This plate closes each side of a robot's shoulder. It holds the fixed side of a reducer and carries its motor. Datum is the outer face of the turret's cheek, on the shoulder axis. Angles run anticlockwise from the right, seen from outside.

- Cheek: 452 mm bore, twelve M16 threads on a 490 mm circle, the first at 15°.
- Reducer: seat 15 mm inside the datum, spigot 240 mm across and 5 high, 21 M16 threads on a 290 mm circle in three groups of seven, 15° apart and centred on 105°, 225° and 345°. Grease ports lie on the same circle, at 45° and 285°.
- Motor: flange 30 mm outside the datum, 114.3 mm pilot, four M12 holes on a 200 mm circle. This joint must hold grease.

The reducer's reaction reaches 22 kN·m, both ways. Cable brackets need M8 points round the motor, and the rim a rest for the zero-setting gauge. 120 a year.

With two seats at different depths, many bosses and 120 pieces a year, a ductile iron sand casting, milled on both sides, wastes less than thick plate.

A spigot of 451.8 mm centres the plate in the cheek. The rim over the cheek is 22 mm thick and the ring over the reducer 37 mm, and the motor's seat stands 45 mm outside the reducer's, which sets both neighbours at their depths. A recess 6 mm deep takes the reducer's spigot and leaves 39 mm under the motor.

Torque passes by friction. Twelve M16 at about 120 kN hold 12 x 120 x 0.15 x 0.245 = 53 kN·m at the cheek, and the 21 inner screws hold 55, against 22. No dowels are needed.

The motor's pilot goes right through, with an O-ring groove round it. Two M8 holes over the grease ports take nipples. Eight M8 threads in the rim serve for jacking the plate off and for equipment. Six low bosses carry the bracket threads, and a cast lug on the rim is the gauge's rest.

The part in FreeCAD (millimetres):

```python
"""Shoulder plate. Its z runs outward along the shoulder axis; the datum, the cheek's outer face, is at z = 335."""

import math
import FreeCAD as App
import Part
from FreeCAD import Vector

DRAFT = 1.5
RUN = 0.1
PITCH = {3: 0.5, 4: 0.7, 5: 0.8, 6: 1, 8: 1.25, 10: 1.5, 12: 1.75, 16: 2, 20: 2.5}
CLEAR = {3: 3.4, 4: 4.5, 5: 5.5, 6: 6.6, 8: 9, 10: 11, 12: 13.5, 16: 17.5, 20: 22}  # ISO 273 medium
SINK = {4: 8, 6: 11, 8: 15, 10: 18, 12: 20, 16: 26, 20: 33}  # DIN 974 counterbores
SPOT = 2
CHEEK_R = 272
CHEEK_OUT = 335
CHEEK_BORE = 452
CARRIER_Y = 320
CARRIER_PILOT = 240
PLATE_Y, MOTOR_Y = 357, 365
LARGE_SERVO = dict(side=176, length=258, pilot=114.3, circle=200, screw=12, shaft=35, reach=70, key=10, cap=60)
O_RING = (119, 2.5)
O_RING_GROOVE = (3.4, 1.9)


def up(z):
    return Vector(0, 0, z)


def polar(r, angle):
    return Vector(r * math.cos(math.radians(angle)), r * math.sin(math.radians(angle)), 0)


def ring(r, count, start=0):
    return [polar(r, start + 360 * k / count) for k in range(count)]


def row(pitch, count):
    return [pitch * (k - (count - 1) / 2) for k in range(count)]


def at(z, places):
    """Each of the places at height z."""
    return [place + up(z) for place in places]


PLATE_SCREWS = ring(245, 12, 15)
CARRIER_SCREWS = [polar(145, group + step) for group in (105, 225, 345) for step in row(15, 7)]
PLATE_THREADS = ring(245, 6) + ring(245, 2, 141)  # jacking and equipment threads
PLATE_LUG = App.Placement(polar(CHEEK_R + 10, 99) + up(PLATE_Y - 2), App.Rotation(Vector(0, 0, 1), 99))  # the lug for the mastering gauge
PLATE_BOSSES, PLATE_BOSS_Y = [polar(205, a) for a in (25, 70, 115, 245, 290, 320)], PLATE_Y + 6
PLATE_NIPPLES = [polar(145, a) for a in (45, 285)]  # over the carrier's grease inlet and outlet


def servo_screws(servo):
    return ring(servo["circle"] / 2, 4, 45)


def outline(points):
    """A wire through corners (r, z) or (r, z, radius) in the XZ plane."""
    corners = []
    for before, here, after in zip(points[-1:] + points, points, points[1:] + points[:1]):
        p = Vector(here[0], 0, here[1])
        a = (Vector(before[0], 0, before[1]) - p).normalize()
        b = (Vector(after[0], 0, after[1]) - p).normalize()
        r, half = sum(here[2:]), a.getAngle(b) / 2
        if r:
            middle = (a + b).normalize() * (r / math.sin(half) - r)
            corners.append([p + a * (r / math.tan(half)), p + middle, p + b * (r / math.tan(half))])
        else:
            corners.append([p])
    return closed(corners)


def closed(corners):
    """A wire from points and three-point arcs, joined by lines."""
    edges = []
    for here, after in zip(corners, corners[1:] + corners[:1]):
        if len(here) == 3:
            edges.append(Part.Arc(*here).toShape())
        if (here[-1] - after[0]).Length > 1e-6:
            edges.append(Part.LineSegment(here[-1], after[0]).toShape())
    return Part.Wire(edges)


def belt(circles, inset=0):
    """The wire of a belt laid anticlockwise round circles (x, y, r)."""
    circles = [(x, y, r - inset) for x, y, r in circles]
    normals = [math.degrees(math.atan2(b[1] - a[1], b[0] - a[0]) - math.acos((a[2] - b[2]) / math.dist(a[:2], b[:2])))
               for a, b in zip(circles, circles[1:] + circles[:1])]
    arcs = []
    for (x, y, r), start, end in zip(circles, normals[-1:] + normals, normals):
        sweep = (end - start) % 360
        arcs.append([Vector(x, y, 0) + polar(r, start + sweep * k / 2) for k in range(3)])
    return closed(arcs)


def mound(circles, high, edge, draft=DRAFT):
    """A drafted body that rises from a belt, with a rounded top edge."""
    top = belt(circles, high * math.tan(math.radians(draft))).translated(up(high))
    body = Part.makeLoft([belt(circles), top], True, True)
    rim = [e for e in body.Edges if all(abs(v.Z - high) < 1e-6 for v in e.Vertexes)]
    return body.makeFillet(edge, rim)


def holes(part, places, d, depth):
    return part.cut([Part.makeCylinder(d / 2, depth, place - up(depth)) for place in places])


def tapped(part, places, m, depth):
    """Blind threads, with the tap drill 2.5 pitches deeper."""
    part = holes(part, places, m, depth)
    return holes(part, places, round(m - PITCH[m], 1), depth + 2.5 * PITCH[m])


def counterbored(part, places, m, depth, sink):
    part = holes(part, places, CLEAR[m], depth)
    return holes(part, places, SINK[m], sink)


def servo_seat(part, servo, z, depth, thread):
    """Pilot bore, O-ring groove and four threads for a servo's flange."""
    part = holes(part, [up(z)], servo["pilot"], depth)
    wide, deep = O_RING_GROOVE
    groove = Part.makeCylinder(O_RING[0] / 2 + wide, deep, up(z - deep))
    groove = groove.cut(Part.makeCylinder(O_RING[0] / 2, deep, up(z - deep)))
    part = part.cut(groove)
    return tapped(part, at(z, servo_screws(servo)), servo["screw"], thread)


SHOULDER_PLATE = [(0, CARRIER_Y), (CHEEK_BORE / 2 - RUN, CARRIER_Y), (CHEEK_BORE / 2 - RUN, CHEEK_OUT), (CHEEK_R - 1, CHEEK_OUT),
                  (CHEEK_R - 2, PLATE_Y, 5), (128, PLATE_Y, 3), (124, MOTOR_Y), (0, MOTOR_Y)]


def plate_bosses():
    high = PLATE_LUG.Base.z - CHEEK_OUT
    lug = mound([(0, 0, 16), (-34, 30, 8), (-34, -30, 8)], high, 2)
    lug = lug.translated(up(-high)).transformed(PLATE_LUG.toMatrix())
    rise = PLATE_BOSS_Y - PLATE_Y
    top = 16 - rise * math.tan(math.radians(25))
    return [lug] + [Part.makeCone(16, top, rise, place) for place in at(PLATE_Y, PLATE_BOSSES)]


def make_shoulder_plate():
    plate = Part.Face(outline(SHOULDER_PLATE)).revolve(Vector(0, 0, 0), Vector(0, 0, 1), 360)
    plate = plate.fuse(plate_bosses()).removeSplitter()
    plate = holes(plate, [up(CARRIER_Y + 6)], CARRIER_PILOT, 6)
    plate = servo_seat(plate, LARGE_SERVO, MOTOR_Y, MOTOR_Y - CARRIER_Y, 22)
    plate = counterbored(plate, at(PLATE_Y, PLATE_SCREWS + CARRIER_SCREWS), 16, PLATE_Y - CARRIER_Y, SPOT)
    plate = holes(plate, at(PLATE_Y, PLATE_NIPPLES + PLATE_THREADS), 8, PLATE_Y - CARRIER_Y)
    plate = tapped(plate, at(PLATE_BOSS_Y, PLATE_BOSSES), 8, 14)
    plate = tapped(plate, [PLATE_LUG.Base], 6, 12)
    return plate


result = make_shoulder_plate()
Part.show(result)
```
